Inside a strain wave reducer, an oval body bends a thin ball bearing, which in turn bends the gear. This is that body. It must centre itself on the mesh, not on the motor. z counts from the mounting face.

- Flexible bearing: bore 60, inner ring 2 thick, z = -2 to 10; raised 0.5 at the long axis and lowered 0.5 at the short.
- Hub: 30 across, passing through, with 0.3 of float in every direction.
- Drive: a slider's two lugs, on the long axis, 7.96 wide and 6 long on a 44 circle, reaching from z = 11.03 down to 8.03.
- Stop on the motor side: a 42 x 1 washer on the hub, its face at z = 2.97, and a circlip behind it.
- Stop on the output side: the slider's disc, 58 across, its face at z = 11.03. It takes the thrust toward the output.
- 4.9 N m often, 8 N m rarely; 4,000 rpm.
- 3,000 a year.

The oval's shape goes straight into the tooth mesh, so it gets the most care. It is fine milled in quenched and tempered 42CrMo4, with a last pass without infeed, and gauged. It measures 61.04 by 59.04, with 0.04 of interference for the bearing.

The bearing stops against a round shoulder of 63. That is the inner ring's outside at the short axis, so the shoulder never reaches past the ring.

The bore is 30.6, for 0.3 of float round the hub. Two pockets 8 wide take the lugs. They end at radius 26.9: the lug's end, the float and the cutter's 1.6 corner. At 3.3 deep they clear the lug tips.

A 52 recess from the motor side holds washer and circlip within the bearing's width. An 8 mm web remains, 4.7 under the pockets.

CAD program (CadQuery, mm):

```python
"""Cam. Oval plug, its long axis on X, and there two pockets for the slider's lugs."""

import cadquery as cq

EDGE = 0.5
LEAD_IN = 0.3
PRESS = 0.04
WAVE = 0.5  # the oval's rise at its long axis, and its fall at the short
HUB_D = 30
FLEX_BORE = 60
FLEX_W = 12
FLEX_Z = -2
CAM_SHOULDER_D, CAM_END_Z, CAM_RECESS_D, CAM_RECESS_Z, CAM_RECESS_R = 63, 11, 52, 3, 0.8
FLOAT = 0.3
LUG_W = 8
LUG_L = 6
LUG_PCD = 44
POCKET_H, SLOT_R = 3.3, 1.6
POCKET_END = (LUG_PCD + LUG_L) / 2 + FLOAT + SLOT_R  # radius at which the cam's pockets end


def oval(d):
    """A circle of diameter d as the cam bends it, long axis on X."""
    return cq.Sketch().ellipse(d / 2 + WAVE, d / 2 - WAVE)


seat_end = FLEX_Z + FLEX_W
cam = (
    cq.Workplane("XY", origin=(0, 0, FLEX_Z))
    .placeSketch(oval(FLEX_BORE + PRESS))  # the shop grinds no ovals: fine milled, sparked out and gauged
    .extrude(FLEX_W)
    .faces("<Z")
    .edges()
    .chamfer(EDGE)
)
shoulder = (
    cq.Workplane("XY", origin=(0, 0, seat_end))
    .circle(CAM_SHOULDER_D / 2)
    .extrude(CAM_END_Z - seat_end)
)

bore = HUB_D + 2 * FLOAT
inside = (
    cq.Workplane("XZ")
    .moveTo(0, FLEX_Z)
    .lineTo(CAM_RECESS_D / 2 + EDGE, FLEX_Z)
    .lineTo(CAM_RECESS_D / 2, FLEX_Z + EDGE)
    .lineTo(CAM_RECESS_D / 2, CAM_RECESS_Z - CAM_RECESS_R)
    .tangentArcPoint((CAM_RECESS_D / 2 - CAM_RECESS_R, CAM_RECESS_Z), relative=False)
    .lineTo(bore / 2 + LEAD_IN, CAM_RECESS_Z)
    .lineTo(bore / 2, CAM_RECESS_Z + LEAD_IN)
    .lineTo(bore / 2, CAM_END_Z - EDGE)
    .lineTo(bore / 2 + EDGE, CAM_END_Z)
    .lineTo(0, CAM_END_Z)
    .close()
    .revolve(360, (0, 0, 0), (0, 1, 0))
)

pocket = cq.Sketch().rect(2 * POCKET_END, LUG_W).vertices().fillet(SLOT_R).reset()
pockets = cq.Workplane("XY", origin=(0, 0, CAM_END_Z - POCKET_H)).placeSketch(pocket).extrude(POCKET_H)
lead_in = cq.Workplane("XY", origin=(0, 0, CAM_END_Z - LEAD_IN)).placeSketch(pocket).extrude(LEAD_IN, taper=-45)

result = cam.union(shoulder).cut(inside).cut(pockets).cut(lead_in)
```
